- A robot's levelling rods hang on self-aligning bearings, which would let a rod roll about its own length. This part steadies the rod's eye from one side.
- It sits in a 4 mm gap between a fixed machined boss and the eye.
- A pin 40.04 mm across passes through it.
- The eye's face is a ring from about 45 to 93 mm across. The smallest boss is about 91 across.
- The eye swings to and fro against it. The side force is small.
- The pin may tilt by 0.18° under load, and the eye must not jam then.
- Dust; no regular greasing. 1,600 a year.

The eye rubs here without grease, so the washer is acetal, which slides dry on painted or machined metal and does not score it. It is turned from rod.

Thickness is the size that matters. At 3.8 mm it leaves 0.2 mm in the gap. Over its 39 mm radius that lets the eye lean 0.2 / 39, or 0.29°, before it is held. The pin's tilt of 0.18° therefore passes freely, while a rolling rod is soon caught.

The outside is 78 mm. That overlaps the eye's face by more than 16 mm all round and stays inside the smallest boss. A much smaller washer would let the rod roll further for the same play.

The bore is 40.3 mm, loose enough to slip over the pin by hand. The edges are broken by 0.5 mm.

CAD program (CadQuery, mm):

```python
"""Thrust washer."""

import cadquery as cq

EDGE_BREAK = 0.5
PIN_ROOT_D = 40
EYE_GAP = 4
THRUST_PLAY = 0.2

result = (
    cq.Workplane("XY")
    .circle(78 / 2)
    .circle((PIN_ROOT_D + 0.3) / 2)
    .extrude(EYE_GAP - THRUST_PLAY)
    .faces("|Z")
    .edges()
    .chamfer(EDGE_BREAK)
)
```
